A robot's emergency stop button has to face straight up, where a hand finds it from above. Design the body that holds it; one a year. It hangs on the outside of a 2 mm metal panel whose top leans 12° toward the robot. Datum: the centre of a 13.6 mm hole in the panel, through which a 4 mm sheathed lead comes out. Four 4 mm holes surround it, 14 mm to either side and 11 mm up and down the slope, for 3.5 mm tapping screws from inside. A hat's brim overhead reaches 21 mm out from the datum, and the button's head is 30 mm across. The button has an M16 thread and reaches 27 mm below its seat. Near the panel, stay within 23 mm above the datum. A wheel turns 45 mm below it. A separate lid closes the underside and holds the lower half of a clamp for the lead. Someone may hit the button with 100 N.

A hollow body with a leaning back, bosses in two directions and half a cable clamp would need several pieces in sheet. Printed from nylon powder, it is one.

The button's axis stands 42 mm out, so its head clears the brim by 6 mm. The plan is a 40 mm wide slot with a round end, and the walls are 3 mm. The top lies 20 mm above the datum. The button's tabs end 7 mm below it, which leaves room for the wires over the lid.

A 100 N blow tips the body about its lower edge, some 28 mm below the upper screws. The button's axis is 38 mm out from that edge, so they take 100 x 38 / 28 = 136 N, or 68 N each. All four screws go 11 mm deep into 8 mm bosses.

A 13 mm collar passes through the panel, so the lead runs in nylon and not on a metal edge. Behind it a grooved jaw presses on the lead from above. Two more bosses take the lid's screws.

The part in CadQuery (millimetres):

```python
"""Stop housing. Holds the stop button face up, out beyond the hat's brim."""

import math

import cadquery as cq

SHEET = 2  # thickness of the metal panel
ROUNDOVER = 2  # on the top's edge, except along the panel
LEAN = 12
STOP_D = 16
FITTING_CLEAR = 0.3
STOP_REACH = 42
STOP_W = 40
STOP_H = 40
STOP_WALL = 3
STOP_SCREW, STOP_BOSS_D, STOP_BOSS_L, STOP_PILOT = (14, 11), 8, 14, 2.8
STOP_COLLAR_D, STOP_COLLAR_BORE, STOP_LEAD_D = 13, 5, 4
STOP_FLOOR, STOP_LIP, STOP_COVER_SCREW = STOP_WALL - STOP_H / 2, 2, (14, -23)
JAW_W, JAW_L, JAW_AT, JAW_GAP = 10, 8, 8, 0.8  # housing and cover clamp the lead between them
SIN, COS = math.sin(math.radians(LEAN)), math.cos(math.radians(LEAN))
LEG = cq.Plane(origin=(0, 0, 0), xDir=(1, 0, 0), normal=(0, -COS, SIN))  # y up the panel's slope, z out of it


def four(x, y):
    return [(i * x, j * y) for i in (-1, 1) for j in (-1, 1)]


STOP_COVER_SCREWS = [(i * STOP_COVER_SCREW[0], STOP_COVER_SCREW[1]) for i in (-1, 1)]


def stop_block(bottom, top, inset=0):
    """The outside of the stop's housing between two heights. The origin lies on the switch panel, in the collar for the lead."""
    width = STOP_W - 2 * inset
    front = cq.Workplane(LEG).workplane(offset=inset).rect(4 * STOP_REACH, 4 * STOP_REACH).extrude(2 * STOP_REACH)
    return (
        cq.Workplane("XY")
        .workplane(offset=bottom)
        .slot2D(2 * STOP_REACH + width, width, 90)
        .extrude(top - bottom)
        .intersect(front)
    )


def lead_jaw(z, side):
    """Half of the lead's clamp, from height z to the lead. side: 1 above it, -1 below."""
    near, far = -JAW_AT, -JAW_AT - JAW_L
    z_near, z_far = [(side * JAW_GAP / 2 - y * SIN) / COS for y in (near, far)]
    lead = cq.Workplane(LEG).circle(STOP_LEAD_D / 2 - 0.1).extrude(STOP_REACH)
    return (
        cq.Workplane("YZ")
        .polyline([(near, z_near), (near, z), (far, z), (far, z_far)])
        .close()
        .extrude(JAW_W / 2, both=True)
        .cut(lead)
    )


ceiling = STOP_H / 2 - STOP_WALL
housing = (
    stop_block(STOP_FLOOR, STOP_H / 2)
    .faces(">Z")
    .edges("not >Y")
    .fillet(ROUNDOVER)
    .cut(stop_block(STOP_FLOOR, ceiling, STOP_WALL))
)

panel_screws = cq.Workplane(LEG).pushPoints(four(*STOP_SCREW))
housing = housing.union(panel_screws.circle(STOP_BOSS_D / 2).extrude(STOP_BOSS_L))
housing = housing.cut(
    cq.Workplane(LEG).pushPoints(four(*STOP_SCREW)).circle(STOP_PILOT / 2).extrude(STOP_BOSS_L - 2)
)

cover_plane = cq.Plane(origin=(0, 0, STOP_FLOOR + STOP_LIP))
housing = housing.union(
    cq.Workplane(cover_plane)
    .pushPoints(STOP_COVER_SCREWS)
    .circle(STOP_BOSS_D / 2)
    .extrude(ceiling - STOP_FLOOR - STOP_LIP)
)
housing = housing.cut(
    cq.Workplane(cover_plane).pushPoints(STOP_COVER_SCREWS).circle(STOP_PILOT / 2).extrude(STOP_BOSS_L - 2)
)

housing = housing.union(lead_jaw(ceiling, 1))
housing = housing.union(cq.Workplane(LEG).circle(STOP_COLLAR_D / 2).extrude(-2 * SHEET))
housing = housing.cut(cq.Workplane(LEG).circle(STOP_COLLAR_BORE / 2).extrude(2 * SHEET, both=True))
housing = housing.faces(">Z").workplane(origin=(0, -STOP_REACH, 0)).hole(STOP_D + FITTING_CLEAR)

result = housing
```
